The forearm of a 50 kg palletizing robot carries the wrist and is driven at the elbow. Datum: the elbow axis is z; x runs to the wrist, y up.

- Elbow reducer, at the face z = 70: pilot 186 mm, 14 deep; a 170 mm tail down to z = 30; 24 M10 screws on a 204 circle.
- Elbow motor, from the −z side, at the face z = 0: pilot 110 × 6, four M8 on 145, 130 mm square.
- Wrist: parallel axis at x = 1,020; two bearings 35 × 72 × 17, outer faces at z = ±68, inside a fork 148 mm wide.
- A 40 mm steel stop bar at (−71.5, 123.8) stands out toward +z. It takes 21 kN at z = 222 or 29 kN at z = 150.
- An 18 mm cable bundle runs from elbow to wrist, protected.
- A 6 mm ground pin through the lower arm enters at (143, 16) from the +z side, with the arms 75° apart, and sets the elbow's zero.
- M6 points, all from the −z side: grease nipple at (0, −74), vent at (0, 74), earth screw at (76, 0), cable clamps at (−19.4, −110.3) and (850, 12).
- Loads: 2,780 N m peak at the elbow; at the wrist, 720 N down and up to 1.8 kN along the arm.
- Elbow and shoulder motors carry its weight.
- Indoors, dusty; 300 a year.

Two motors lift this part, so it is aluminium, and its hollow shape and many bosses make it a sand casting in A356-T6 with two cores. It is milled from both sides.

The root is a drum 234 mm across, with the reducer seat on one side and the motor sunk into the other. From there the beam tapers to about 90 mm deep at the wrist, as the bending moment falls. Its walls are 9 to 11 mm over most of its length. The cables run inside, through two 44 mm ways on the −z side, and a window in the underside opens the hollow.

The stop bar sits 110 mm deep in a 64 mm boss. With 21 kN acting 152 mm outside the face, the moment about the bore's middle is 4.3 kN m. That presses the bore's ends with about 59 MPa, which the alloy bears.

The wrist's bearing seats are 0.02 mm tight, for a press fit.

The part in build123d (millimetres):

```python
"""Forearm."""

import functools
import math
from bisect import bisect
from collections import namedtuple
from itertools import accumulate
from build123d import *

UP = (0, 0, 1)
DOWN = (0, 0, -1)
FAR = (0, 1, 0)
SIDE = Plane.XZ  # its z points to -y, toward the arm's underside


def polar(radius, angle, centre=(0, 0)):
    return centre[0] + radius * math.cos(math.radians(angle)), centre[1] + radius * math.sin(math.radians(angle))


def on_ray(angle, length, across, centre=(0, 0)):
    """So far along a ray from the centre, and so far to its left."""
    return polar(across, angle + 90, polar(length, angle, centre))


def lean(height):
    return height * math.tan(math.radians(DRAFT))


def spread(count, first=0):
    return [first + 360 * k / count for k in range(count)]


def circle(diameter, angles, centre=(0, 0)):
    return [polar(diameter / 2, a, centre) for a in angles]


def mirrored(half):
    return half + [(c[0], -c[1], *c[2:]) for c in reversed(half)]


def oblong(x0, x1, y0, y1, r=0):
    return [(x0, y0, r), (x1, y0, r), (x1, y1, r), (x0, y1, r)]


def face_at(origin, up, x=(1, 0, 0)):
    return Plane(origin, x_dir=x, z_dir=up)


SHOULDER = (150, 565)
FOREARM = 1020
DRAFT = 1.5
STOCK = 3
LEAD_IN = 1
PLAY = 0.04
PRESS = 0.02
PITCHES = {3: 0.5, 4: 0.7, 5: 0.8, 6: 1, 8: 1.25, 10: 1.5, 12: 1.75, 16: 2}
TAP_DRILLS = {3: 2.5, 4: 3.3, 5: 4.2, 6: 5, 8: 6.8, 10: 8.5, 12: 10.2, 16: 14}
CLEARANCES = {3: 3.4, 4: 4.5, 5: 5.5, 6: 6.6, 8: 9, 10: 11, 12: 13.5, 16: 17.5}
Screw = namedtuple("Screw", "size length kind", defaults=["ISO4762"])
Bearing = namedtuple("Bearing", "name bore outside width race grams")
EYE_BEARING = Bearing("ball bearing 6205-2RS 25x52x15", 25, 52, 15, 33.6, 128)  # sealed and greased for life
HUB_BEARING = Bearing("tapered roller bearing 32010X 50x80x20", 50, 80, 20, 66, 380)
NOSE_BEARING = Bearing("ball bearing 6207-2RS 35x72x17", 35, 72, 17, 47, 290)
EYE_SEAT, HUB_SEAT, NOSE_SEAT = (bearing.outside - PRESS for bearing in (EYE_BEARING, HUB_BEARING, NOSE_BEARING))
ZERO_HOLE, ZERO_DEPTH = 6, 14  # each axis is mastered with a ground pin, through a reamed hole in one link into one in the next
Reducer = namedtuple("Reducer", "name ratio rated flange pilot rear front carrier bore seal cord case_screw case_holes out_screw out_holes dowel grams")
ELBOW_GEAR = Reducer("cycloidal reducer RV-125N, 121:1, 1225 N m", 121, 1225, (221, 18), (186, 14), (170, 40), (184, 30), (160, 38), 42, 52, 2.5,
                     Screw(10, 35), circle(204, spread(24, 7.5)), Screw(10, 45),
                     [p for mid in spread(3, 60) for p in circle(116, [mid + a for a in range(-40, 41, 20)]) + circle(76, [mid - 16, mid + 16])], polar(48, 120), 13900)
Motor = namedtuple("Motor", "name rated peak rpm frame corner flange lengths cap pilot pcd screw shaft key tip plug lead grams")
ELBOW_MOTOR = Motor("AC servo motor 1.8 kW 400 V 6 A, 130 frame, with shaft oil seal, 24 V brake, absolute encoder and thermal protector", 11.5, 28.7, 3000, 130, 165, 12, (112, 33, 42), 84, (110, 6), 145, Screw(8, 25), (22, 55), 8, 8, 26, 10, 10100)
SEAL_GROOVE = (4, 2.3)
MOTOR_SEAL = 119  # its groove lies between the motor's pilot and the edge of its flange
PORT = 6
CLAMP_STUD = 6
LOCK_WASHER = 0.7
CRADLE = (150, 107)
BOND_AT, BOND_SCREW = polar(161, 226, SHOULDER), Screw(6, 12)  # every link that carries a motor has its own earth screw
BAR = 40
BAR_R = 143
BAR_ANGLE = 120
BAR_FOOT = -40
BAR_SCREW = Screw(12, 50)
BAR_AT = polar(BAR_R, BAR_ANGLE)
ROOT_R, ROOT_RING, ROOT_FACE, ROOT_POCKET, MOTOR_POCKET = 117, 113, 70, (89, 26), 101
FOREARM_ROWS = [(20, -104, 100, 50), (70, -118, 106, 52), (125, -103, 108, 51), (195, -63, 109, 49), (280, -40, 109, 47), (380, -28, 108, 45), (470, -26, 105, 44),
                (630, -27, 94, 43), (810, -38, 75, 42), (920, -45, 60, 41), (1015, -44, 45, 40)]  # x, bottom, top, half width
FOREARM_ROOM = [(122, -88, 97, 38), (195, -51, 99, 34), (280, -29, 99, 33), (380, -18, 98, 33), (470, -16, 95, 33), (630, -17, 84, 33), (810, -28, 65, 33), (962, -35, 44, 31)]
FOREARM_FULL = 5
FOREARM_PANEL, PANEL_FLOOR = [(205, -22, 14), (380, 26, 400), (600, 26, 8), (600, 46, 8), (420, 82, 500), (215, 92, 45)], 42
FOREARM_PADS = [[(722, 70), (758, 70), (758, 89, 3), (722, 91, 3)], [(958, 40), (988, 40), (988, 72, 4), (958, 74, 4)]]
ROOT_PAD = oblong(100, 156, -6, 38, 4)
ROOT_PAD_TOP = 62
ELBOW_ZERO = (143, 16)
EAR_R, EAR_WEB = 32, [on_ray(BAR_ANGLE, u, v) for u, v in mirrored([(85, -52), (148, -27)])]  # holds the stop bar
FOREARM_WINDOW = (300, 430, 36)  # in the underside: from, to, width
FOREARM_WAYS, FOREARM_WAY = [(185, 25), (775, 14)], 44  # cable ways on the -z side
ROOT_CLIP, ROOT_CLIP_ANGLE, NOSE_CLIP = polar(112, -100), 15, (850, 12, -46)
NOSE_R, NOSE_FACE, NOSE_WAY = 50, 70, 60
FORK = (74, 92, 114)
ELBOW_PORTS = [face_at((0, y, 0), DOWN) for y in (-74, 74)]
BOND_FACES = [face_at((BOND_AT[0], CRADLE[1] - 1, BOND_AT[1]), FAR), face_at((76, 0, 0), DOWN), face_at((120, -38, 3 - FORK[2]), DOWN)]  # turntable, forearm, wrist
ELBOW_FACE, ELBOW_MOTOR_FACE = face_at((0, 0, ROOT_FACE), UP), face_at((0, 0, 0), DOWN)
ROOT_CLIP_FACE = face_at((*ROOT_CLIP, -ROOT_FACE + 0.5), DOWN, (*polar(1, ROOT_CLIP_ANGLE), 0))
NOSE_CLIP_FACE = face_at(NOSE_CLIP, DOWN)


def outline(corners):
    """A face in XY from corners (x, y) or (x, y, radius)."""
    if sum(a[0] * b[1] - a[1] * b[0] for a, b in zip(corners, corners[1:] + corners[:1])) < 0:
        corners = corners[::-1]
    points, runs = [Vector(c[0], c[1]) for c in corners], []
    for k, (corner, p) in enumerate(zip(corners, points)):
        a, b = (points[k - 1] - p).normalized(), (points[(k + 1) % len(points)] - p).normalized()
        r, half = corner[2] if len(corner) > 2 else 0, math.radians(a.get_angle(b)) / 2
        runs.append((p + a * (r / math.tan(half)), p + (a + b).normalized() * (r / math.sin(half) - r), p + b * (r / math.tan(half))) if r else (p,))
    edges = []
    for run, following in zip(runs, runs[1:] + runs[:1]):
        if len(run) == 3:
            edges.append(Edge.make_three_point_arc(*run))
        edges.append(Edge.make_line(run[-1], following[0]))
    return Face(Wire(edges))


def drafted(corners, low, high, parting=0, edge=0, at=Plane.XY):
    """A cast prism from low to high, widest at the parting, its end edges rounded."""
    start, halves = min(max(parting, low), high), []
    for end in (low, high):
        if end != start:
            half = Solid.extrude_taper(outline(corners), (0, 0, abs(end - start)), DRAFT)
            half = half.fillet(edge, half.faces().sort_by(Axis.Z)[-1].edges()) if edge else half
            halves.append(Pos(0, 0, start) * (half if end > start else half.mirror(Plane.XY)))
    return at.location * (halves[0].fuse(halves[1]) if len(halves) > 1 else halves[0])


def prism(corners, low, high, at=Plane.XY):
    return at.location * Solid.extrude(outline(corners).moved(Pos(0, 0, low)), (0, 0, high - low))


def revolved(corners, at=Plane.XY):
    """A round body about z from corners (radius, z) or (radius, z, fillet)."""
    return at.location * Solid.revolve(Plane.XZ.location * outline(corners), 360, Axis.Z)


def boss(centre, radius, root, tip, edge=3, flare=0, at=Plane.XY):
    """A cast round boss that narrows from its root to its tip; flare blends it into the wall it stands on."""
    way, top = math.copysign(1, tip - root), radius - lean(abs(tip - root))
    foot = [(0, root - way), (radius + flare + 1, root - way), (radius + flare + 1, root), (radius, root + way * 0.2, flare)] if flare else [(0, root), (radius, root)]
    return at.location * Pos(*centre) * revolved(foot + [(top, tip, edge), (0, tip)])


def barrel(centre, radius, low, high, parting=0, edge=3):
    """A cast round body through the parting."""
    return Pos(*centre) * revolved([(0, low), (radius - lean(parting - low), low, edge), (radius, parting), (radius - lean(high - parting), high, edge), (0, high)])


def blend(piece, feature, radius):
    """Adds a cast feature, with a fillet round its root."""
    add(feature)
    fillet(piece.edges(Select.NEW), radius)


def cut(tool, face=Plane.XY, points=((0, 0),)):
    add([face.location * Pos(*p) * tool for p in points], mode=Mode.SUBTRACT)


def spotface(face, diameter, height=12, points=((0, 0),)):
    cut(Solid.make_cylinder(diameter / 2, height), face, points)


def seat(face, diameter, depth, points=((0, 0),), lead=LEAD_IN):
    """A machined bore with its lead-in."""
    r = diameter / 2
    cut(revolved([(0, -depth), (r, -depth), (r, -lead), (r + lead, 0), (0, 0)]), face, points)


def drilled(face, points, diameter, depth):
    cut(Solid.make_cylinder(diameter / 2, depth).moved(Pos(0, 0, -depth)), face, points)


def thread_depth(screw, grip):
    return math.ceil(screw.length - grip + 2 * PITCHES[screw.size])


def pilot_depth(size, depth):
    return math.ceil(depth + 2 * PITCHES[size])


def tap_drill(size, pitch=None):
    return size - pitch if pitch else TAP_DRILLS[size]


def tapped(face, points, size, depth, through=None, pitch=None):
    """Threads to depth, coarse unless a pitch is given; the tap drill goes two pitches deeper, or through."""
    core, deep = tap_drill(size, pitch) / 2, through or pilot_depth(size, depth)
    cut(revolved([(0, 0), (size / 2, 0), (size / 2, -depth), (core, -depth), (core, -deep), (0, -deep - 0.364 * core)]), face, points)


def motor_holes(motor):
    return circle(motor.pcd, spread(4, 45))


def seal_groove(face, bore):
    cut(revolved(oblong(bore / 2, bore / 2 + SEAL_GROOVE[0], -SEAL_GROOVE[1], 0)), face)


def motor_seat(face, motor, depth):
    """Pilot bore, O-ring groove and the four threads of a servo motor."""
    seat(face, motor.pilot[0], depth)
    seal_groove(face, MOTOR_SEAL)
    tapped(face, motor_holes(motor), motor.screw.size, thread_depth(motor.screw, motor.flange))


def grease_ports(faces, wall, depth=12):
    for face in faces:
        tapped(face, [(0, 0)], PORT, depth, wall)


def earth_point(face):
    """Bare metal under the lug."""
    spotface(face, 14, 4)
    tapped(face, [(0, 0)], BOND_SCREW.size, thread_depth(BOND_SCREW, LOCK_WASHER))


def reducer_seat(face, gear):
    seat(face, gear.pilot[0], gear.pilot[1] + 1)
    tapped(face, gear.case_holes, gear.case_screw.size, thread_depth(gear.case_screw, gear.flange[1]))


def section(x, y0, y1, z0, z1, n, slope):
    """A full oval across X, whose halves lean in from their middle by the draft."""
    y, half, mid, edges = (y0 + y1) / 2, (y1 - y0) / 2, (z0 + z1) / 2, []
    for high in (z1 - mid, z0 - mid):
        inward = slope * abs(high)
        turns = [k * math.pi / 400 for k in range(401)]
        rise = [abs(math.sin(t)) ** (2 / n) if 0 < k < 400 else 0 for k, t in enumerate(turns)]
        fine = [Vector(x, y + (half - inward * r) * math.copysign(abs(math.cos(t)) ** (2 / n), math.cos(t)), mid + high * r) for t, r in zip(turns, rise)]
        run = [0, *accumulate((b - a).length for a, b in zip(fine, fine[1:]))]
        spots = [(bisect(run, s := run[-1] * k / 12) - 1, s) for k in range(1, 12)]
        points = [fine[0], *(fine[i] + (fine[i + 1] - fine[i]) * ((s - run[i]) / (run[i + 1] - run[i])) for i, s in spots), fine[-1]]
        ways = [Vector(0, -inward, way * high).normalized() * (run[-1] / 12) for way in (1, -1)]
        edges.append(Edge.make_spline(points, ways, parameters=list(range(13)), scale=False))
    return Wire(edges)


def lofted(rows, n, count=20, at=Plane.XY):
    """A smooth body along X through rows (x, y0, y1, z0, z1), laid at even steps on curves that don't overshoot them."""
    steps = [b[0] - a[0] for a, b in zip(rows, rows[1:])]
    rates = [[(v - u) / h for u, v in zip(a, b)] for a, b, h in zip(rows, rows[1:], steps)]
    slopes = [rates[0], *([2 * p * q / (p + q) if p * q > 0 else 0 for p, q in zip(a, b)] for a, b in zip(rates, rates[1:])), rates[-1]]
    wires = []
    for i in range(count):
        x = rows[0][0] + i * sum(steps) / (count - 1)
        k = min(bisect([r[0] for r in rows], x) - 1, len(steps) - 1)
        t, h = (x - rows[k][0]) / steps[k], steps[k]
        row = [(1 + 2 * t) * (1 - t) ** 2 * a + t * (1 - t) ** 2 * h * p + t * t * (3 - 2 * t) * b + t * t * (t - 1) * h * q for a, b, p, q in zip(rows[k], rows[k + 1], slopes[k], slopes[k + 1])]
        wires.append(at.location * section(*row, n, lean(1.5)))
    return Solid.make_loft(wires)


@functools.cache
def forearm_body():
    """Pulled along z: root drum, arched beam and nose."""
    with BuildPart() as body:
        add(lofted([(x, y0, y1, -w, w) for x, y0, y1, w in FOREARM_ROWS], FOREARM_FULL, 28))
        cut(drafted(FOREARM_PANEL, PANEL_FLOOR, 60, 60, 4))
        cut(drafted(FOREARM_PANEL, -60, -PANEL_FLOOR, -60, 4))
        add(barrel((0, 0), ROOT_R, -ROOT_FACE, ROOT_FACE - 12, edge=5))
        add(boss((0, 0), ROOT_RING, ROOT_FACE - 20, ROOT_FACE + STOCK, 1.5))
        add(drafted(ROOT_PAD, 30, ROOT_PAD_TOP, edge=3))
        add(drafted(EAR_WEB, 8 - ROOT_FACE, ROOT_FACE - 20, edge=3))
        add(barrel(BAR_AT, EAR_R, -ROOT_FACE - STOCK, ROOT_FACE + STOCK))
        add(boss(NOSE_CLIP[:2], 12, NOSE_CLIP[2] + 11, NOSE_CLIP[2] - STOCK, 1.5))
        blend(body, barrel(ROOT_CLIP, 12, -ROOT_FACE - STOCK, 4, edge=1.5), 5)
        add(barrel((FOREARM, 0), NOSE_R, -NOSE_FACE - STOCK, NOSE_FACE + STOCK))
        add([drafted(pad, -16, 16, edge=2) for pad in FOREARM_PADS])
        radius, floor = ROOT_POCKET
        cut(revolved([(0, -80), (MOTOR_POCKET + 2, -80), (MOTOR_POCKET, -STOCK, 5), (52, -STOCK), (51, 0), (52, floor), (radius - 1.4, floor, 3), (radius, 80), (0, 80)]))
    return body.part


@functools.cache
def forearm_rooms():
    """The beam's hollow with its window and two cable ways, and the way through the nose."""
    x0, x1, width = FOREARM_WINDOW
    with BuildPart() as rooms:
        add(lofted([(x, y0, y1, -w, w) for x, y0, y1, w in FOREARM_ROOM], FOREARM_FULL - 1))
        add(prism(oblong(x0, x1, -width / 2, width / 2, 15), -10, 60, SIDE))
        add([Solid.make_cylinder(FOREARM_WAY / 2, 50).moved(Pos(*p, -60)) for p in FOREARM_WAYS])
        add(Solid.make_cylinder(NOSE_WAY / 2, 160).moved(Pos(FOREARM, 0, -80)))
    return rooms.part


with BuildPart() as arm:
    add(forearm_body())
    cut(forearm_rooms())
    spotface(ELBOW_FACE, 2 * ROOT_RING + 4)
    reducer_seat(ELBOW_FACE, ELBOW_GEAR)
    spotface(ELBOW_MOTOR_FACE, 180)
    motor_seat(ELBOW_MOTOR_FACE, ELBOW_MOTOR, 30)
    grease_ports(ELBOW_PORTS, 28)
    earth_point(BOND_FACES[1])
    spotface(ROOT_CLIP_FACE, 28)
    tapped(ROOT_CLIP_FACE, [(0, 0)], CLAMP_STUD, 13)
    spotface(NOSE_CLIP_FACE, 28)
    drilled(NOSE_CLIP_FACE, [(0, 0)], CLAMP_STUD, 15)
    drilled(Plane.XY.offset(ROOT_PAD_TOP), [ELBOW_ZERO], ZERO_HOLE, ZERO_DEPTH)
    for way in (1, -1):
        spotface(face_at((*BAR_AT, way * ROOT_FACE), (0, 0, way)), 2 * EAR_R + 2)
    seat(ELBOW_FACE, BAR + PLAY, ROOT_FACE - BAR_FOOT, [BAR_AT])
    drilled(Plane.XY.offset(BAR_FOOT), [BAR_AT], CLEARANCES[BAR_SCREW.size], ROOT_FACE + BAR_FOOT)
    for way in (1, -1):
        nose = face_at((FOREARM, 0, way * NOSE_FACE), (0, 0, way))
        spotface(nose, 2 * NOSE_R + 4)
        seat(nose, NOSE_SEAT, NOSE_BEARING.width + 2)

result = arm.part
```
